- Earth conductor of a busway section; must carry 30 kA for 1 s by itself.
- Datum: y = 0 on the housing wall's inner face, positive toward the live bars; x and z from the middle.
- Along the housing it lies on a 1 mm bonding layer. The live bars' insulation begins at y = 3.
- At each end a joint pack clamps a 2 x 120 blade against a guard whose face is at y = -14.5. Tips are at x = ±502, and at least 48 must be straight and bare.
- The guards' flanges reach in to y = 0 as far out as x = ±404.5.
- Four M6 studs, with heads 11.3 across and 1.5 high, pull it to the wall with 9 kN each at z = 42, x = ±17.5 and ±52.5. The wall has spot faces there, 20 across and 1 deep, with 6.6 holes.
- Stud heads must stay clear of the insulation.
- 3,000 needed yearly.

Copper ETP strip of 2 x 120 matches the pack's blade. Even across a 6 mm stud hole it keeps 228 mm², and the fault needs 30,000/143 = 210.

The strip is punched and embossed on a turret press, bent on a brake and tinned for the contacts. Each end is set over by 15.5 between x = 412 and 433. That starts beyond the guard's flange and leaves the last 67 straight. The bends have a centre-line radius of 5. The tips have 0.5 chamfers to enter the pack.

The studs need metal contact across the 1 mm layer, and room for their heads. One feature gives both: a seat embossed 2 high, with a flat top of 16 and 45° walls. It reaches the floor of the spot face, and the 1.5 head sinks into the hollow behind it, 0.5 below the surface. Under the head the copper carries 9000/66 = 136 MPa, against a yield of 250 in half-hard strip.

The part in OpenSCAD (millimetres):

```openscad
// Bar PE, of half-hard copper; its chamfered tips enter the joint pack.
// y = 0 is the middle of its thickness in the housing, 2 from the wall's inner face.

$fn = 96;

LENGTH = 800;
END = LENGTH / 2;
BAR_H = 120;
BAR_T = 4;
PE_T = 2;  // earth bar of half section, from slit and deburred strip: its edges lie beyond the liner's flat
FILM_T = 0.5;  // four layers of half-lapped polyester shrink tape with their adhesive, class B
LINER_T = 0.5;
TIP = END + 102;  // the guards stand past the bars and take the knocks
LEAD_IN = 0.25;  // chamfer of the tips, as a share of their thickness
FAN_START = END + 12;
FAN_END = END + 33;
FAN_R = 2.5;  // centre line of the bends, in thicknesses
TIP_PITCH = 12.5;
EARTH_GAP = 9;  // air from the outer live ends to earthed metal: 8 for 8 kV (IEC 61439-1), and 1 for scatter
LIVE = ["L3", "L2", "L1", "N"];  // from the earth bar outward
STACK_PITCH = BAR_T + 2 * FILM_T;
PACK_T = len(LIVE) * STACK_PITCH;
PACK_Y = PE_T / 2;
STACK_Y = (PE_T + PACK_T) / 2 + LINER_T;  // the faces of the stack, with its earth bar
BAR_Y_PE = PE_T / 2 - STACK_Y;
BAR_Y_L2 = PACK_Y - PACK_T / 2 + 1.5 * STACK_PITCH;
TIP_Y_L3 = BAR_Y_L2 - TIP_PITCH;
TIP_Y_PE = TIP_Y_L3 - EARTH_GAP - (BAR_T + PE_T) / 2;
OFFSET = TIP_Y_PE - BAR_Y_PE;
STUD_Z = 42;
STUD_PITCH = 35;
STUDS = 4;
EMBOSS_D = 16;  // the flat top; its wall falls at 45 degrees
EMBOSS_H = 2;
SPOT_D = EMBOSS_D + 2 * EMBOSS_H;
SCREW_D = 6;

eps = 0.01;

bend_r = FAN_R * PE_T;
bend_a = atan2(-OFFSET, FAN_END - FAN_START);
bend_l = bend_r * tan(bend_a / 2);  // from a corner of the centre line to the start of its bend
bend_steps = ceil($fn * bend_a / 360);

// The two bends of the right end, at a distance d above the centre line.
function bends(d) = concat(
    [for (i = [0 : bend_steps]) let (q = bend_a * i / bend_steps)
        [FAN_START - bend_l, -bend_r] + (bend_r + d) * [sin(q), cos(q)]],
    [for (i = [bend_steps : -1 : 0]) let (q = bend_a * i / bend_steps)
        [FAN_END + bend_l, OFFSET + bend_r] - (bend_r - d) * [sin(q), cos(q)]]
);

function reversed(points) = [for (i = [len(points) - 1 : -1 : 0]) points[i]];

// Straight through the housing, and set over at both ends.
module bar_profile() {
    t = PE_T / 2;
    c = LEAD_IN * PE_T;  // 45 degree lead-ins on the broad faces
    right = concat(
        bends(t),
        [
            [TIP - c, OFFSET + t],
            [TIP, OFFSET + t - c],
            [TIP, OFFSET - t + c],
            [TIP - c, OFFSET - t]
        ],
        reversed(bends(-t))
    );
    polygon(concat(right, [for (p = reversed(right)) [-p[0], p[1]]]));
}

module at_studs(y) {
    for (i = [0 : STUDS - 1])
        translate([(i - (STUDS - 1) / 2) * STUD_PITCH, y, STUD_Z])
            rotate([90, 0, 0])
                children();
}

module emboss() {
    translate([0, 0, -eps])
        cylinder(h = EMBOSS_H + eps, r1 = SPOT_D / 2 + eps, r2 = EMBOSS_D / 2);
}

difference() {
    union() {
        linear_extrude(BAR_H, center = true)
            bar_profile();
        at_studs(-PE_T / 2)
            emboss();
    }
    at_studs(PE_T / 2)
        emboss();
    at_studs(0)
        cylinder(h = 2 * (PE_T + EMBOSS_H), d = SCREW_D, center = true);
}
```
